- Closes the cable room on top of a welding robot's turntable; comes off for work on the harness.
- Datum: the swing axis is x = y = 0; the turntable's milled top face is z = 0.
- The opening lies within x −191 to −71 and y −142 to 51.
- The face has four M5 threads, 10 mm deep, at (−68, −140), (−72, 56), (−186, 52) and (−178, −74).
- Free face around the opening: x −210 to −52, y from −163 up to 72, where a bracket and the foot of a post begin.
- No working load; expect knocks, spatter, dust and grinding grit.
- It turns with the robot, past people's hands and hoses.
- 300 a year.

The cover has to span an irregular opening about 120 × 193 mm and take knocks. A sand casting in A356 gives a stiff shell with its screw bosses in one piece, and 300 a year suits a simple pattern. Folded sheet would need welded corners to follow this outline.

The outline wraps the opening and the four screws, and stays at least 4 mm short of the bracket and the post's foot. The shell is 24 mm high with 5 mm walls. Sides drafted by 6° and a 12 mm top radius let it leave the sand and leave no sharp edge for hoses.

Each boss widens into the wall, so that it is fed with metal and stiffens the rim. The screw heads are sunk 12 mm; the 12 mm left under them lets an M5 × 20 screw engage 8 mm of the 10 mm thread. Only the rim is faced and the holes machined. Tumbling then takes off the burrs before painting.

CAD program (build123d, mm):

```python
"""Top cover."""

import math
from functools import cache
from typing import NamedTuple
from build123d import *

X, Y, Z = Vector(1, 0, 0), Vector(0, 1, 0), Vector(0, 0, 1)
THIN_STOCK = 2
DRAFT = 1.5
PITCH = {3: 0.5, 4: 0.7, 5: 0.8, 6: 1, 8: 1.25, 10: 1.5, 12: 1.75}
CLEAR = {3: 3.4, 4: 4.5, 5: 5.5, 6: 6.6, 8: 9, 10: 11, 12: 13.5}
SEAT = {3: 6.5, 4: 8, 5: 10, 6: 11, 8: 15}
DRILL_POINT = 0.3  # of the diameter, at 118 degrees


class Holes(NamedTuple):
    """Holes from the points at, on a face that looks along out. A tapped one is drilled 3 pitches past its thread."""
    name: str
    at: list
    out: Vector
    d: float
    depth: float
    kind: str = "drilled"  # or tapped, reamed
    seat: tuple = None  # counterbore: diameter, depth
    pitch: float = None

    def drill(self):
        """The drill's diameter and the depth of its shoulder."""
        if self.kind == "tapped":
            pitch = self.pitch or PITCH[self.d]
            return round(self.d - pitch + 0.001, 1), self.depth + 3 * pitch
        return (round(self.d - 0.2, 1), self.depth + 1) if self.kind == "reamed" else (self.d, self.depth)

    def solids(self):
        d, depth = self.drill()
        steps = [(self.seat[0] / 2, 0), (self.seat[0] / 2, -self.seat[1]), (self.d / 2, -self.seat[1])] if self.seat else [(self.d / 2, 0)]
        steps += [(self.d / 2, -self.depth)] + ([(d / 2, -self.depth), (d / 2, -depth)] if d != self.d else [])
        steps = [*steps[1:], (0, -depth - DRILL_POINT * d)] if depth else [steps[1], (0, steps[1][1])]  # no depth: the flat-bottomed seat alone
        tool = turned([(0, 1), (steps[0][0], 1), *steps])
        return [tool.moved(seated(p, self.out)) for p in self.at]


class Pocket(NamedTuple):
    """All within an outline is cleared from the floor up to height, which is negative against the plane's normal. A free face has no walls."""
    name: str
    floor: Plane
    circles: list
    height: float
    free: bool = False

    def solids(self):
        return [Solid.extrude(self.floor * outline(self.circles), self.floor.z_dir * self.height)]


def cut(*features):
    for feature in features:
        add(feature.solids(), mode=Mode.SUBTRACT)


def through(name, at, out, size, wall, sunk=0):
    """Clearance holes for cap screws through a wall, counterbored if their heads are sunk."""
    return Holes(name, list(at), out, CLEAR[size], wall + 0.5, seat=(SEAT[size], sunk) if sunk else None)


def seated(at, out, x=None):
    """The place whose z looks along out from the point at."""
    return Plane(at, x_dir=x or (Y if abs(out.X) > 0.9 else X), z_dir=out).location


def rectangle(u0, u1, v0, v1, r):
    return [(u0 + r, v0 + r, r), (u1 - r, v0 + r, r), (u1 - r, v1 - r, r), (u0 + r, v1 - r, r)]


def inset(circles, by):
    return [(u, v, r - by) for u, v, r in circles]


def normals(circles):
    """The direction, in radians, in which each straight of the band faces."""
    return [math.atan2(b[1] - a[1], b[0] - a[0]) - math.acos((a[2] - b[2]) / math.dist(a[:2], b[:2])) for a, b in zip(circles, circles[1:] + circles[:1])]


def outline(circles):
    if len(circles) == 1:
        return Face(Wire.make_circle(circles[0][2], Plane((*circles[0][:2], 0))))
    point = lambda c, t: (c[0] + c[2] * math.cos(t), c[1] + c[2] * math.sin(t))
    ways, edges = normals(circles), []
    for k, c in enumerate(circles):
        turn = (ways[k] - ways[k - 1]) % math.tau - math.tau * (c[2] < 0)
        if c[2]:
            edges.append(Edge.make_three_point_arc(*(point(c, ways[k - 1] + f * turn) for f in (0, 0.5, 1))))
        edges.append(Edge.make_line(point(c, ways[k]), point(circles[(k + 1) % len(circles)], ways[k])))
    return Face(Wire(edges))


def slab(plane, circles, height, draft=DRAFT, edge=0):
    """An outline drawn up from a plane with draft, its top edge rounded. A negative height goes against the normal."""
    solid = Solid.extrude_taper(outline(circles), (0, 0, abs(height)), draft) if draft else Solid.extrude(outline(circles), (0, 0, abs(height)))
    if edge:
        solid = solid.fillet(edge, solid.faces().sort_by(Axis.Z)[-1].edges())
    return (solid if height > 0 else solid.mirror(Plane.XY)).moved(plane.location)


def turned(profile):
    """A profile of (radius, z) corners, revolved about z. A third number rounds that corner."""
    face = Face(Wire.make_polygon([(p[0], 0, p[1]) for p in profile]))
    for r, z, radius in (p for p in profile if len(p) == 3):
        face = face.fillet_2d(radius, [face.vertices().sort_by_distance((r, 0, z))[0]])
    return Solid.revolve(face, 360, Axis.Z)


LID, LID_H, COVER_WALL = [(-112, -131, 28), (-78, -131, 24), (-80, 46, 22), (-180, 44, 24), (-30, 0, 178)], 24, 5
LID_SCREWS = [(-68, -140), (-72, 56), (-186, 52), (-178, -74)]


def machine(cuts):
    """Cuts the features of all set-ups from the part that is being built."""
    for features in cuts.values():
        cut(*features)


def dish(circles, height, wall, screws, boss, draft, edge):
    """A cast cover with its rim on z = 0 and stock under it, and the room inside, which leaves a boss for each screw."""
    rim, edge_line = Plane.XY.offset(-THIN_STOCK), outline(circles).outer_wire()
    room = slab(rim.offset(-1), inset(circles, wall), height + THIN_STOCK + 1 - wall, draft, max(edge - wall, 2))
    bosses, middle = [], outline(circles).center()
    for screw in map(Vector, screws):  # each widens toward the wall
        out = edge_line.closest_points(screw + (screw - middle).normalized())[0] - screw
        bosses.append([(p.X, p.Y, boss + 0.03 * height) for p in (screw, screw + out - Z.cross(out) * 0.4, screw + out + Z.cross(out) * 0.4)])
    return slab(rim, circles, height + THIN_STOCK, draft, edge), room.cut(*(slab(Plane.XY.offset(height), b, -height - THIN_STOCK - 2) for b in bosses))


def cover(shell, room, cuts):
    with BuildPart() as part:
        add(shell)
        add(room, mode=Mode.SUBTRACT)
        machine(cuts)
    return part.part


def rim_face(plane, circles):
    box = outline(circles).bounding_box()
    return Pocket("rim", plane, rectangle(box.min.X - 3, box.max.X + 3, box.min.Y - 3, box.max.Y + 3, 3), -THIN_STOCK - 1, True)


LID_HOLES = through("screws", [Vector(x, y, LID_H) for x, y in LID_SCREWS], Z, 5, LID_H, LID_H - 12)
LID_CUTS = dict(rim=[rim_face(Plane.XY, LID)], top=[LID_HOLES])


@cache
def top_cover_casting():
    return dish(LID, LID_H, COVER_WALL, LID_SCREWS, 8, 6, 12)


result = cover(*top_cover_casting(), LID_CUTS)
```
